The fin of our foam toy airplane needs something for its screws to bite into. Take the tailplane's top face as zero height. The fin's foam deck rests on that face; it is 32 mm long, at least 13 mm wide and 3 mm deep, and your piece sits in its underside and stays with the fin. The tailplane is 4.2 mm thick and can have holes where you need them.

Two 1.7 × 10 mm tapping screws come up from below, 18 mm apart along the airplane. Their head seats lie 9.6 mm below zero. Under the tailplane, at −4.2, each screw leaves a plastic boss about 4.3 mm across.

Each screw is tightened by hand to about 78 N, perhaps several times in its life, and that force must not squash the tailplane. Yearly need: 100,000.

The screws need a thread that foam can't give, and a solid path past the tailplane. One ABS moulding does both.

Two bosses, 4.4 mm at the root and 4.2 mm long, reach down through the tailplane and land on the bosses below. The clamp load then goes from plastic to plastic, and the tailplane is held at its own thickness. The pilot holes are 1.3 mm for the 1.7 mm screws, with a small chamfer to start them. The screw tip ends 0.4 mm above zero. Less its point and the chamfer, about 2.9 mm of full thread holds: 78 N / (π × 1.7 × 2.9) = 5 MPa of shear, low for ABS.

A round-ended strap 26 × 6.4 × 1.2 mm joins the bosses. It keeps their spacing, gives the glue some 150 mm² on the fin, and stays well within the deck.

The model, in build123d:

```python
"""Tail anchor. Glued under the fin; it lies on the tailplane, and its bosses pass through that and take the screws."""

import math
from build123d import *

def tan(degrees):
    return math.tan(math.radians(degrees))


WALL = 1.2  # of the ABS mouldings
DRAFT = 0.7
TAIL_T = 4.2
TAIL_SCREWS = (233, 251)
PILOT_D = 1.3
BOSS_D = 4.4
STRAP = (6.4, 26)  # tail anchor


def span(ends):
    return ends[1] - ends[0]


def post(diameter, height):
    """A drafted boss from the present place, up or down."""
    tip = diameter / 2 - abs(height) * tan(DRAFT)
    radii, align = ((diameter / 2, tip), Align.MIN) if height > 0 else ((tip, diameter / 2), Align.MAX)
    return Cone(*radii, abs(height), align=(Align.CENTER, Align.CENTER, align))


with BuildPart() as anchor:
    with BuildSketch():
        SlotOverall(STRAP[1], STRAP[0], rotation=90)
    extrude(amount=WALL)
    with GridLocations(0, span(TAIL_SCREWS), 1, 2):
        post(BOSS_D, -TAIL_T)
        Hole(PILOT_D / 2)
    chamfer([face.inner_wires()[0].edge() for face in anchor.faces().group_by(Axis.Z)[0]], 0.3)

result = anchor.part
```
